- The fixed contact of a 32 A breaker pole, which breaks up to 6 kA.
- It is joined to a flat steel strip, 1.2 mm thick and 14 mm wide. The strip can be set nearer or further to suit.
- The moving contact is a silver-plated copper blade, 2 mm thick, which meets it with its straight edge. The blade's pivot is 15.5 mm from the point of contact.
- Contact force: 4 N.
- Play in the pivot lets the blade arrive a degree or so out of square, and wander a few tenths of a millimetre sideways.
- The faces must not weld together, and the blade must not touch the steel.
- Annual need: 80,000.

The tip is silver with 5% graphite, which conducts well and whose welds are weak and break as the blade is driven off. Only this small block is made of it, 3.5 mm square with its corners rounded by 0.5 mm.

Silver nickel resists welding to the silver-plated blade only at working currents. In a fault of 6 kA the spot of contact melts, and silver nickel can then weld to the silver plate and keep the pole shut. Silver graphite burns away faster in the arc, which is the price. Braze doesn't wet graphite, so the tip's back is a layer of plain silver, 0.3 mm thick. That leaves 2.2 − 0.3 = 1.9 mm of silver graphite at the crown to wear.

The face is crowned in one direction, to a radius of 8 mm. A blade 1° out of square then moves its line of contact by 8 × 0.017 = 0.14 mm, and doesn't ride on an edge. Across the blade's thickness the face is straight, so the full 2 mm touches, with 0.75 mm on each side for sideways play.

At the crown the tip is 2.2 mm thick, which holds the blade off the steel strip.

It is pressed from powder, both layers together, and sintered. The punch forms the crown, so no silver is cut away, and 80,000 a year pay for the press tool. The flat back is brazed to the strip.

The model, in FreeCAD:

```python
"""Branch contact tip: silver with 5% graphite; the last 0.3 mm at its flat back is plain silver, for the braze."""

import FreeCAD as App
import Part
from FreeCAD import Vector

POINT_T = 2.2
POINT_W = 3.5
POINT_CROWN = 8

# the blank runs 1 mm past the tip, for the crown to trim
tip = Part.makeBox(POINT_T + 1, POINT_W, POINT_W, Vector(0, -POINT_W / 2, -POINT_W / 2))
tip = tip.makeFillet(0.5, [e for e in tip.Edges if e.BoundBox.XLength > POINT_T])

# its crown, with the cylinder's seam turned to the back
centre = Vector(POINT_T - POINT_CROWN, 0, -POINT_W)
crown = Part.makeCylinder(POINT_CROWN, 2 * POINT_W, centre)
crown.rotate(centre, Vector(0, 0, 1), 180)
tip = tip.common(crown).removeSplitter()

result = tip
Part.show(result)
```
